Design the plate that closes the underside and tail of a tracked carrier's sealed tub; 200 a year. Measure y rearward from the vehicle's middle and z up from the ground. It fits between two side walls 632 mm apart, meets the nose plate at y = -480, z = 170, and ends under the deck at y = 806, z = 426. It must not hang below z = 170, and should rise toward the tail so that the machine slides off ledges.

The upright tail carries, on the centreline, a 22 mm battery switch at z = 398, a 22 mm brake release at z = 310 and a 28 mm charge socket at z = 250. Two air outlets with 115 mm throats and screws on a 105 mm square sit at z = 350, 135 mm either side. Four gate hinge lugs join the tail near its top and push on it with about 820 N in all. It meets mud, stones and spray.

Floor, ramp and tail are one sheet of 3 mm S235, laser cut and folded twice, so the lowest part of the tub has no cross seam behind the nose joint. The steel welds to its neighbours and can be patched with a MIG set.

The floor runs flat at z = 170 to y = 660, then climbs 50 mm in 146 mm, about 19 degrees, to the foot of the tail. Both bends have a 4 mm inner radius. The sheet is 632 mm wide, to fit between the walls.

All openings are cut in the flat. The round fittings get 0.3 mm of play: 22.3, 22.3 and 28.3 mm. Each air outlet is a 115 mm hole with four 4.5 mm screw holes. The hinge lugs weld on outside the outlets, close to the side walls and the deck, which stiffen the tail where the gate pushes.

The part in build123d (millimetres):

```python
"""Belly."""

from functools import cache
from build123d import *

CLEAR = {3: 3.4, 4: 4.5, 5: 5.5, 6: 6.6, 8: 9, 10: 11, 12: 13, 16: 16.4}
HULL_X, SIDE_T, SKIN_T, SKIN_R = 320, 4, 3, 4
WALL_X = HULL_X - SIDE_T
FLOOR_Z = 170
DECK_Z = 430
DECK_T = 4
SEAM_Y = -480
TAIL_Y = 806
BELLY_LINE = [(SEAM_Y, FLOOR_Z), (660, FLOOR_Z), (TAIL_Y, 220), (TAIL_Y, DECK_Z - DECK_T)]
FAN_SCREWS = (105, 105)
AIR_HOLE = 115
OUTLET_X = 135
OUTLET_Z = 350
ISOLATOR_Z, ISOLATOR_D, CHARGE_Z, CHARGE_D = 398, 22, 250, 28
SPROCKET = (713, 310)
LOCK_D = 22


def strip(points, t, r):
    """Section of a bent sheet: one face runs through the points, the metal lies to their left, r is the inner radius."""
    face = [Vector(p) for p in points]
    ways = [(b - a).normalized() for a, b in zip(face, face[1:])]
    left = [Vector(-w.Y, w.X) for w in ways]
    back = [face[0] + left[0] * t, *(p + (a + b) * (t / (1 + a.dot(b))) for p, a, b in zip(face[1:], left, left[1:])), face[-1] + left[-1] * t]
    with BuildSketch() as section:
        Polygon(*face, *back[::-1], align=None)
        for p, q, a, b in zip(face[1:], back[1:], ways, ways[1:]):
            inner, outer = (q, p) if a.cross(b).Z > 0 else (p, q)
            fillet(section.vertices().sort_by_distance(inner)[0], r)
            fillet(section.vertices().sort_by_distance(outer)[0], r + t)
    return section.sketch


def facing(origin, normal, across=None):
    """A place whose z is the normal and whose x lies along 'across'."""
    return Plane(origin, x_dir=across, z_dir=normal).location


def on_tail(z, lift=0, x=0):
    return facing((x, TAIL_Y + lift, z), (0, 1, 0), (-1, 0, 0))


def air_way():
    """What a wall loses to a filter and its four screws."""
    with BuildSketch() as holes:
        Circle(AIR_HOLE / 2)
        with GridLocations(*FAN_SCREWS, 2, 2):
            Circle(CLEAR[4] / 2)
    return holes.sketch


@cache
def make_belly():
    with BuildPart() as belly:
        extrude(Plane.YZ * strip(BELLY_LINE, SKIN_T, SKIN_R), WALL_X, both=True)
        for z, d in ((ISOLATOR_Z, ISOLATOR_D), (SPROCKET[1], LOCK_D), (CHARGE_Z, CHARGE_D)):
            with Locations(on_tail(z)):
                Hole(d / 2 + 0.15, SKIN_T + 1)
        for x in (-OUTLET_X, OUTLET_X):
            extrude(on_tail(OUTLET_Z, x=x) * air_way(), -SKIN_T, mode=Mode.SUBTRACT)
    return belly.part


result = make_belly()
```
